- Links a pipette's motor coupling to the bar that carries its pistons.
- Datum: floor of the bar's socket. The socket is 2 mm deep, 4.7 mm round with flats 3.9 mm apart. A 2.2 mm tapping screw enters 6.8 mm from below.
- At the top, a steel cap: 8 mm disc with its underside at 45.1 mm, and a knurled 3 mm shank, 6 mm long, with a 2.2 mm groove.
- A return spring, 6.7 mm inside, presses up on the disc with 3 to 7 N. It stands on a floor at 30.8 mm.
- The rod passes that floor, 6.5 mm thick, through a 5 mm hole.
- Travel: 2.6 mm down, 19.7 mm up.
- Loads: 40 N push when the motor stalls, 13 N pull from a magnet.
- Autoclaved at 121 °C; 3,000 a year.

The cap has to be steel, but the rest need not be. PP-GF30 moulded straight over the shank makes the joint in the mould and stands the autoclave.

The foot is 4.6 mm round with flats 3.8 mm apart, so the bar cannot turn on it. A 1.75 mm pilot hole, 8.5 mm deep, takes the screw and leaves a wall of 1.4 mm, or 1.0 mm at the flats. Above the hole the rod is solid and slims to 4 mm, which passes the 5 mm hole freely.

At 40 N a slim rod could buckle. For 4 mm diameter, 45 mm length and a modulus of 5 GPa the limit is about 300 N, so there is ample margin.

The top swells to 6 mm. That gives 1.5 mm of plastic round the shank and centres the spring. The swelling starts at 37 mm, so it stays above the floor at the bottom of the travel.

The model, in FreeCAD:

```python
"""Pushrod. Moulded over its cap"""

import FreeCAD as App
import Part
from FreeCAD import Vector

PILOT = 1.75
LONG = 9.5
BLOW_OUT = 2.6
BAR_HIGH = 7
LOW_RIB = 55.1
BAR_Y = LOW_RIB + BLOW_OUT
BAR_TOP = BAR_Y + BAR_HIGH
ROD = 4.6
ROD_FLATS = 3.8
ROD_TOP = 107.8
ROD_SOCKET = 2
CAP, CAP_THICK, CAP_SHANK, CAP_LONG, CAP_NECK, CAP_GROOVE = 8, 1.5, 3, 6, 2.2, (-4, -2.5)


def turned(*profile, start=0):
    """A solid of revolution about z from (diameter, height) corners; heights count from start."""
    points = [Vector(0, d / 2, z - start) for d, z in profile]
    face = Part.Face(Part.makePolygon(points + points[:1]))
    return face.revolve(Vector(0, 0, 0), Vector(0, 0, 1), 360)


def make_pushrod_cap():
    """A knurled and grooved insert of magnetic stainless: the spring's seat and the coupling magnet's armature"""
    low, high = CAP_GROOVE
    return turned((0, -CAP_LONG), (CAP_SHANK - 0.6, -CAP_LONG), (CAP_SHANK, 0.5 - CAP_LONG), (CAP_SHANK, low), (CAP_NECK, low), (CAP_NECK, high), (CAP_SHANK, high),
                  (CAP_SHANK, 0), (CAP, 0), (CAP, CAP_THICK), (0, CAP_THICK))


foot, floor = BAR_TOP - ROD_SOCKET, ROD_TOP - CAP_LONG
rod = turned((0, foot + LONG - 1), (PILOT, foot + LONG - 1), (PILOT, foot), (ROD - 0.5, foot), (ROD, foot + 0.3), (ROD, foot + LONG - 1), (ROD - 0.6, foot + LONG + 1),
             (ROD - 0.6, floor - 2), (2 * CAP_SHANK, floor), (2 * CAP_SHANK, ROD_TOP), (0, ROD_TOP), start=foot)
rod = rod.cut(make_pushrod_cap().translated(Vector(0, 0, ROD_TOP - foot)))
for y in (-ROD, ROD_FLATS / 2):
    rod = rod.cut(Part.makeBox(2 * ROD, ROD - ROD_FLATS / 2, ROD_SOCKET + 0.3, Vector(-ROD, y, 0)))

result = rod.removeSplitter()
Part.show(result)
```
